- Job: outer cover of the forearm unit of a wrist-driven hand prosthesis. It guides the cords and locks the wheel that tensions them.
- Datum: middle of the wrist axis, x toward the fingers, z up, mm.
- Tray below: x 3.5 to −120, 52 wide. Three posts end at z 30.7, at (−66, ±17) and (−110, 0), with 3.4 holes open from below.
- Tension wheel: axis at x −66, 21 diameter, top at z 41.5. It has upward dogs 1 wide on a 30-step pitch, out to 25 diameter, from z 35 to 37.4, and is pushed down 2.5 to turn. Cord torque is 0.54 N m.
- Balance bar: sweeps x −52 to −24 within y ±11, top at z 38; it must not lift.
- Four 0.8 cords, 100 N together, cross the swivel axis at x −8. Swivelling 18° must not draw them. A screw tip there reaches z 34.6.
- Room: to x −155 and z 48.
- Sweat, rain, knocks; 200 a year.

The cover has to locate cords, bar and wheel as well as close the unit, so those features grow from the inside of one PA12 print. The skin is a 2 mm dome, 147 mm long and 56 mm wide.

A collar round the 21.5 mm wheel hole carries 30 gaps, each 1.4 mm wide for a 1 mm dog. Their mouths widen, so a released wheel finds the nearest one. A sunk ring surrounds the hole.

A flat roof at z 38.2 leaves the bar 0.2 mm.

On the swivel axis two 4 mm posts stand 3 mm apart, joined by a round sill. This closed eye keeps the cords on the axis, even if the tray bends away from the shell. The sill clears the screw tip by 0.6 mm.

Three 8 mm bosses meet the tray's posts and take M3 threaded inserts, so the screws enter from below and none shows on top.

The model, in FreeCAD:

```python
"""Forearm shell."""

import math
import FreeCAD as App
import Part
from FreeCAD import Vector

RUN = 0.2
SWIVEL_X = -8
SWIVEL_TOP = 28.4
SHIM_T = 0.5
NUT_L = 4
NUT_FLANGE = 1.5
BASE_FOOT = SWIVEL_TOP + SHIM_T + RUN
DECK_TOP = BASE_FOOT + NUT_L + NUT_FLANGE
LIP_TOP = 35.9
BAR_W = 5.6
BAR_H = 6
LANE_FLOOR = 31.8
LANE_FRONT = -28
LANE_REAR = -52
LANE_ROOF_W = 16
CROWN_X, CROWN_Z, CROWN_R, CROSS_R, SHELL_T = -46, 42.5, 500, 44, 2
SHELL_PLAN = [(8, 0), (6, 10), (-1, 16), (-28, 21.5), (-60, 25.5), (-88, 28), (-119, 24.5), (-135, 13), (-139, 0)]
SHELL_SCREWS, SHELL_SEAT, SHELL_BOSS_R = [(-66, -17), (-66, 17), (-110, 0)], 30.7, 4
CORD_GATE = 3
GATE_POST_D = 4
SILL_CLEAR = 0.6  # over the tip of the swivel's screw
WHEEL_X = -66
WHEEL_D = 21
WHEEL_FOOT = 29.5
DISH_D, DISH_DEPTH = 27, 0.8
WHEEL_FLANGE_T = 1.5
DRUM_H = 4
DOGS, DOG_D, DOG_W, DOG_H, DOG_POINT, TOOTH_POINT = 30, 25, 1, 1, 0.6, 0.8  # square flanks, pointed ends
DRUM_TOP = WHEEL_FOOT + WHEEL_FLANGE_T + DRUM_H


def plan(half, z):
    points = half + [(x, -y) for x, y in half[-2:0:-1]]
    outline = Part.BSplineCurve()
    outline.interpolate(Points=[Vector(x, y, z) for x, y in points], PeriodicFlag=True)
    return Part.Face(Part.Wire([outline.toShape()]))


def dome(under=0):
    """All that lies below the shell's crown, or a distance under it."""
    sections = []
    for ahead in (-95, 0, 95):
        middle = CROWN_Z - CROSS_R - ahead ** 2 / (2 * CROWN_R)
        start, top, end = [
            Vector(
                CROWN_X + ahead,
                (CROSS_R - under) * math.cos(math.radians(angle)),
                middle + (CROSS_R - under) * math.sin(math.radians(angle)),
            )
            for angle in (10, 90, 170)
        ]
        crown = Part.Arc(start, top, end).toShape()
        sections.append(Part.Wire([crown, Part.makeLine(end, start)]))
    return Part.makeLoft(sections, True, False)


def dogs(play):
    """The wheel's dogs, above the drum's top; with play, the gaps between the shell's teeth. Their points steer a wheel that is let go into the nearest click."""
    half, top = DOG_W / 2 + play, TOOTH_POINT + DOG_H + DOG_POINT
    foot = [(math.pi * DOG_D / DOGS / 2 + play / 2, 0), (half, TOOTH_POINT)]
    flank = [*foot, (half, top - DOG_POINT * half / (DOG_W / 2))]
    outline = [*flank, (0, top), *[(-y, z) for y, z in flank[::-1]]]
    points = [Vector(DOG_D / 2 + play, y, z) for y, z in outline]
    face = Part.Face(Part.makePolygon(points + points[:1]))
    dog = face.extrude(Vector(-((DOG_D - WHEEL_D) / 2 + 1), 0, 0))
    ring = [dog.rotated(Vector(0, 0, 0), Vector(0, 0, 1), angle) for angle in range(0, 360, 360 // DOGS)]
    return ring[0].multiFuse(ring[1:]).removeSplitter()


part = plan(SHELL_PLAN, 20).extrude(Vector(0, 0, 30)).common(dome())
crown_face = max(part.Faces, key=lambda f: f.CenterOfMass.z)
part = part.makeFillet(1.2, crown_face.Edges)

# Hollow, but for the collar with the wheel's locking teeth, the screw bosses, the roof of the bar's lane and the cords' gate
kept = [Part.makeCylinder(DOG_D / 2 + 2, 12, Vector(WHEEL_X, 0, DRUM_TOP))]
for x, y in SHELL_SCREWS:
    kept.append(Part.makeCylinder(SHELL_BOSS_R, 12, Vector(x, y, SHELL_SEAT)))
kept.append(Part.makeBox(
    LANE_FRONT - LANE_REAR + BAR_W / 2, LANE_ROOF_W, 12,
    Vector(LANE_REAR, -LANE_ROOF_W / 2, LANE_FLOOR + BAR_H + 2 * RUN),
))
gate_y = (CORD_GATE + GATE_POST_D) / 2
for hand in (1, -1):  # on the axis, so that swivelling draws no cord
    kept.append(Part.makeCylinder(GATE_POST_D / 2, 12, Vector(SWIVEL_X, hand * gate_y, DECK_TOP)))
# the sill keeps the cords in the gate when a grip bends the base away from the shell
sill_r, sill_z = LIP_TOP - DECK_TOP, DECK_TOP + SILL_CLEAR
sill_start = Vector(SWIVEL_X + sill_r, -gate_y, sill_z)
sill_end = Vector(SWIVEL_X - sill_r, -gate_y, sill_z)
sill = Part.Arc(sill_start, Vector(SWIVEL_X, -gate_y, sill_z + sill_r), sill_end).toShape()
sill_face = Part.Face(Part.Wire([sill, Part.makeLine(sill_end, sill_start)]))
kept.append(sill_face.extrude(Vector(0, 2 * gate_y, 0)))
part = part.cut(dome(SHELL_T).cut(kept)).removeSplitter()

# the sunk ring round the wheel
dish = Part.makeCone(DISH_D / 2 - 1.5, DISH_D / 2 + 1, CROWN_Z - DRUM_TOP, Vector(WHEEL_X, 0, DRUM_TOP))
part = part.cut(dish.cut(dome(DISH_DEPTH)))

hole_r, sink_r = WHEEL_D / 2 + 0.25, WHEEL_D / 2 + 2
sink_h = (sink_r - hole_r) / math.tan(math.radians(60 / 2))
hole = Part.makeCylinder(hole_r, CROWN_Z - DRUM_TOP, Vector(WHEEL_X, 0, DRUM_TOP))
sink = Part.makeCone(hole_r, sink_r, sink_h, Vector(WHEEL_X, 0, CROWN_Z - sink_h))
part = part.cut(hole).cut(sink)

part = part.cut(dogs(RUN).translated(Vector(WHEEL_X, 0, DRUM_TOP)))
for x, y in SHELL_SCREWS:
    part = part.cut(Part.makeCylinder(4 / 2, 4.5, Vector(x, y, SHELL_SEAT)))  # M3 inserts

result = part
Part.show(result)
```
